- Job: a hoisting point for a mobile carrier while its deck is off. Four of them lift 585 kg from a spreader frame, with vertical slings.
- Only two of the four can be relied on to share the load: 2.9 kN each.
- It takes an eye bolt DIN 580 M16, whose threaded shank is 27 mm long.
- It joins the flat face of an upright steel bulkhead, 10 mm thick and 220 mm high. The eye bolt's axis stands 20 mm from that face.
- Datum: the bulkhead's top edge. A removable cover lies 3 mm above it, and nothing may stand higher than the edge.
- Indoors, painted together with the frame.
- 400 a year.

A block with a thread is all this job needs, so I saw it from 40 mm square S355 bar, drill it and tap it M16 right through. S355 welds readily to the steel bulkhead.

- **Height, 30 mm:** it takes the whole 27 mm shank, so the eye bolt's collar can seat on the top face.
- **Width, 40 mm:** this puts the thread's axis 20 mm from the bulkhead with the block flat against it, and leaves 12 mm of steel round the thread.
- **Weld:** a fillet runs down each side, 30 mm long with a 3 mm throat. The top is flush with the bulkhead's edge and has no corner for one. 2.9 kN at 20 mm is 58 Nm. The two seams have a section modulus of 900 mm³, so this gives 64 MPa. The pull itself adds 16 MPa across it, which makes 66 MPa together. S355 yields in shear at 205 MPa.

The top sits level with the bulkhead's edge, clear of the cover. The hole runs through, so tapping chips fall out and paint can drain.

CAD program (CadQuery, mm):

```python
"""Lifting lug. Takes an eye bolt DIN 580 M16, to hoist the carrier while its deck is off.
z = 0 is its underside; the bulkhead's top edge lies at z = 30, and the bulkhead's face at x = -20."""

import cadquery as cq

HOIST_LUG = 40
HOIST_LUG_H = 30
BOSS_THREAD = 16

result = (
    cq.Workplane("XY")
    .rect(HOIST_LUG, HOIST_LUG)
    .circle(BOSS_THREAD / 2)
    .extrude(HOIST_LUG_H)
)
```
